Design the thumb grip of a fidget slider half. It also holds the half together: three M2 screws from below pull it down onto a frame and plate.

Datum z = 0 is the top of the frame's web, 1 mm thick and 4.8 mm wide, running lengthwise (y) between lugs at y ±17.5. At x 0, y 0 and ±15.5 it has 3.8 mm holes, continued in the plate to z −1.6. Use them to line up the stack. The screw tips reach z 0.95.

Above z 1.9 each lug steps back to y 17.75, with a notch 3.07 mm wide there and 1.67 mm at y 19.45 (corners R0.85 and R1.05). Fit it within 0.05 mm.

Magnets of 6 mm at x ±7.6, y ±5.85 and ±17.55 must stay visible, and claws reach outward from them to walls at about x ±12. The top may reach z 4.7.

A thumb presses with 100 N, at worst on one edge. No screw may show on top. We need 400 a year, for sweaty hands.

I mill it from titanium grade 2, which needs no coating against sweat: underside and threads first, then the face, held by the keel.

A keel of 4.2 x 34.8 mm stands on the web and takes the clamp force. Three spigots, 3.6 mm across and 1.5 mm long, pass through the web into the plate and end 0.1 mm above the bottom of their holes, so the keel always seats first. Starting the threads in the spigots gives each screw 0.95 + 1.5 = 2.45 mm, or six turns. The blind holes leave at least 0.8 mm under the face.

Three arms a side run between the magnets, with scallops round the discs. They start 2.1 mm up, which also lifts the noses 0.2 mm off the notch floors. With 100 N at its end, an outer arm sees 100 x 5.3 / (4.5 x 1.9²/6) = 196 MPa, under the 275 MPa yield.

The face is crowned, with 0.2 mm deep cells as texture.

The part in FreeCAD (millimetres):

```python
"""Inlay."""

import math

import FreeCAD as App
import Part
from FreeCAD import Vector

LEAD_IN = 0.15
SCREW_PITCH = 15.5
SCREWS = [(0, k * SCREW_PITCH) for k in (-1, 0, 1)]
THREAD_D = 2
TAP_DRILL, TAP_DEPTH, DRILL_DEPTH = 1.6, 3.8, 4.6
SPIGOT_D = 3.6
SPIGOT_H = 1.5
LUG_Y = 17.5
INLAY_H, CROWN_ACROSS, CROWN_ALONG, INLAY_EDGE_R = 4.7, 45, 235, 0.4
KEEL_W, KEEL_L, KEEL_H, KEEL_R = 4.2, 2 * LUG_Y - 0.2, 2.1, 1  # stands on the web
SHOULDER_Y = 17.7
NOSE = [(1.5, SHOULDER_Y, 0.9), (0.8, 19.4, 1)]
ARMS = [(10.1, 2.3, 0.8), (7, 2.2, 6), (2.5, 3.6, 3), (2.5, 8.1, 3), (7, 9.6, 6), (9.8, 9.5, 0.8),
        (9.6, 13.4, 0.8), (4.4, 13.2, 3), (2.7, 16, 4), (2.7, SHOULDER_Y, 0.5)]
CELL_DEPTH = 0.2
CELLS = [
    (-0.1, 17.9, 0.7, 0.6, 0), (-0.5, 15.9, 1.7, 1.1, 10), (1.8, 14.4, 1.2, 0.9, -10), (-2, 13.7, 1.3, 1, 0),
    (2.3, 12.3, 0.9, 1, 20), (-0.1, 11.9, 1.3, 1.2, 0), (4.7, 11.8, 1.1, 1.1, 0), (-2.7, 11.8, 0.7, 0.6, 0),
    (-8.5, 11.6, 0.7, 1.2, -10), (7, 11.4, 0.9, 1.4, 20), (-7, 11.4, 0.5, 1.2, -20), (-5, 10.9, 1.3, 1.2, 30),
    (8.8, 11.2, 0.5, 1.2, 0), (5.8, 9.8, 0.9, 0.7, 0), (3, 9.9, 1.1, 1.2, 0), (-2, 9.6, 1.8, 1.4, 0),
    (1, 9.2, 0.8, 0.7, 45), (0.2, 6.9, 1.7, 1.4, 0), (1.6, 4.4, 0.6, 1.2, 10), (-1, 4, 1.3, 1.5, 0),
    (-2.8, 2.7, 0.5, 0.5, 0), (1, 2.3, 1, 0.9, 0), (3.6, 1.7, 1.1, 1, 0), (-1.5, 1.2, 1.4, 1, 0),
    (7.4, 1.1, 0.5, 0.6, 0), (-4.8, 1, 1.6, 1.3, 0), (5.7, 0.8, 0.9, 1.2, 0), (1.9, 0.7, 0.7, 0.7, 0),
    (-7.8, 0.6, 1, 1.1, 0), (8.8, 0, 0.7, 1.6, 0), (1.3, -0.6, 0.5, 0.5, 0), (7.1, -0.7, 0.7, 0.9, -20),
    (-0.6, -0.8, 1, 0.8, 0), (-8.6, -1.1, 0.6, 0.6, 0), (-6.2, -1.1, 1.4, 0.8, 0), (3.6, -1.2, 1.6, 1.5, 0),
    (-3, -1.7, 1.6, 1.3, -40), (0.8, -2, 1.1, 0.5, 25), (1.7, -3.3, 1.1, 0.7, 40), (-0.8, -4.4, 1.4, 1.5, 0),
    (1.3, -5.4, 0.5, 0.5, 0), (-1.4, -6.8, 0.7, 0.7, 0), (1.3, -7.4, 0.8, 1.1, 0), (-0.2, -7.6, 0.5, 0.6, 0),
    (-0.9, -9.3, 1.5, 1, -10), (-3.8, -10, 1.3, 0.9, 30), (1.9, -10.1, 1.1, 1.5, 0), (-6.8, -9.9, 1.5, 1, 10),
    (6.5, -9.9, 1.2, 0.9, -10), (4.4, -11.2, 1.2, 1.4, 0), (8.7, -11.3, 0.5, 0.9, 0), (-3, -11.4, 0.5, 0.5, 0),
    (-8.6, -11.8, 0.5, 1.1, 15), (7.2, -12, 0.8, 0.8, 0), (-0.5, -12, 1.6, 1.4, 0), (-7.2, -12, 0.5, 0.8, 20),
    (-4.7, -12.1, 1, 0.9, 0), (2.5, -12.9, 0.9, 1.2, 0), (-2.7, -13.5, 1.2, 0.8, -40), (0.7, -15, 1.8, 1.3, -20),
    (-1.9, -15.2, 0.5, 0.5, 0), (-0.8, -16.8, 0.9, 0.7, 0), (0.9, -17.1, 0.5, 0.5, 0), (0, -18.8, 1.4, 1, 0),
    (0, 19.2, 0.9, 0.5, 0), (2.4, 16.4, 0.6, 0.9, 15), (-5.4, 13.2, 1.2, 0.7, 10), (-4.5, 3.3, 1.2, 0.7, 25),
    (-9.9, 0.1, 0.7, 1.2, 0), (-2.5, -16.9, 0.6, 0.7, 0),
]


def symmetric(quarter):
    """The rounded polygon of which these corners are one quarter."""
    corners = [(sx * x, sy * y, r) for sx, sy in ((1, 1), (-1, 1), (-1, -1), (1, -1)) for x, y, r in quarter[::sx * sy]]
    points = [Vector(x, y, 0) for x, y, _ in corners]
    bends = []
    for i, (_, _, r) in enumerate(corners):
        corner = points[i]
        back = (points[i - 1] - corner).normalize()
        ahead = (points[(i + 1) % len(points)] - corner).normalize()
        half = back.getAngle(ahead) / 2
        start = corner + back * (r / math.tan(half))
        middle = corner + (back + ahead).normalize() * (r / math.sin(half) - r)
        end = corner + ahead * (r / math.tan(half))
        bends.append((start, middle, end))
    edges = []
    for (start, middle, end), following in zip(bends, bends[1:] + bends[:1]):
        edges.append(Part.Arc(start, middle, end).toShape())
        edges.append(Part.LineSegment(end, following[0]).toShape())
    return Part.Face(Part.Wire(edges))


def crown_top(x, y):
    """The height of the inlay, which is crowned both ways."""
    return INLAY_H - x**2 / (2 * CROWN_ACROSS) - y**2 / (2 * CROWN_ALONG)


def top_face(height):
    """A smooth face of that height, a little larger than the slider."""
    grid = [[Vector(x, y, height(x, y)) for x in range(-18, 19, 2)] for y in range(-26, 27, 2)]
    surface = Part.BSplineSurface()
    surface.approximate(Points=grid, DegMin=1, DegMax=3, Continuity=0, Tolerance=0.002)
    return surface.toShape()


def cell_plane(x, y, slant):
    """The plane that touches the crown above x, y."""
    normal = Vector(x / CROWN_ACROSS, y / CROWN_ALONG, 1)
    along = Vector(-math.sin(math.radians(slant)), math.cos(math.radians(slant)), 0)
    return App.Placement(Vector(x, y, crown_top(x, y)), App.Rotation(along.cross(normal), along, normal, "ZXY"))


def crowned_cross():
    """The inlay above its keel, still smooth."""
    above = top_face(crown_top).extrude(Vector(0, 0, INLAY_H))
    cross = symmetric(ARMS + NOSE).extrude(Vector(0, 0, INLAY_H - KEEL_H + 1))
    cross = cross.translated(Vector(0, 0, KEEL_H)).cut(above)
    top = max(cross.Faces, key=lambda face: face.CenterOfMass.z)
    return cross.makeFillet(INLAY_EDGE_R, top.Edges)


def cell(x, y, a, b, slant):
    """The cutter of one elliptic cell."""
    low, high = -CELL_DEPTH, 0.05  # walls at 45 degrees
    ellipses = [
        Part.Wire(Part.Ellipse(Vector(0, 0, z), max(a, b) + z, min(a, b) + z).toShape()) for z in (low, high)
    ]
    cutter = Part.makeLoft(ellipses, True)
    if b > a:
        cutter.rotate(Vector(0, 0, 0), Vector(0, 0, 1), 90)
    cutter.Placement = cell_plane(x, y, slant).multiply(cutter.Placement)
    return cutter


keel = Part.makeBox(KEEL_W, KEEL_L, KEEL_H, Vector(-KEEL_W / 2, -KEEL_L / 2, 0))
keel = keel.makeFillet(KEEL_R, [e for e in keel.Edges if e.BoundBox.ZLength > KEEL_H / 2])
spigots = [Part.makeCylinder(SPIGOT_D / 2, SPIGOT_H, Vector(x, y, -SPIGOT_H)) for x, y in SCREWS]
inlay = crowned_cross().multiFuse([keel] + spigots)
inlay = inlay.makeChamfer(LEAD_IN, [e for e in inlay.Edges if e.BoundBox.ZMax < -SPIGOT_H / 2])

for diameter, depth in ((THREAD_D, TAP_DEPTH), (TAP_DRILL, DRILL_DEPTH)):
    inlay = inlay.cut([Part.makeCylinder(diameter / 2, depth, Vector(x, y, -SPIGOT_H)) for x, y in SCREWS])

inlay = inlay.cut([cell(*c) for c in CELLS])

result = inlay
Part.show(result)
```
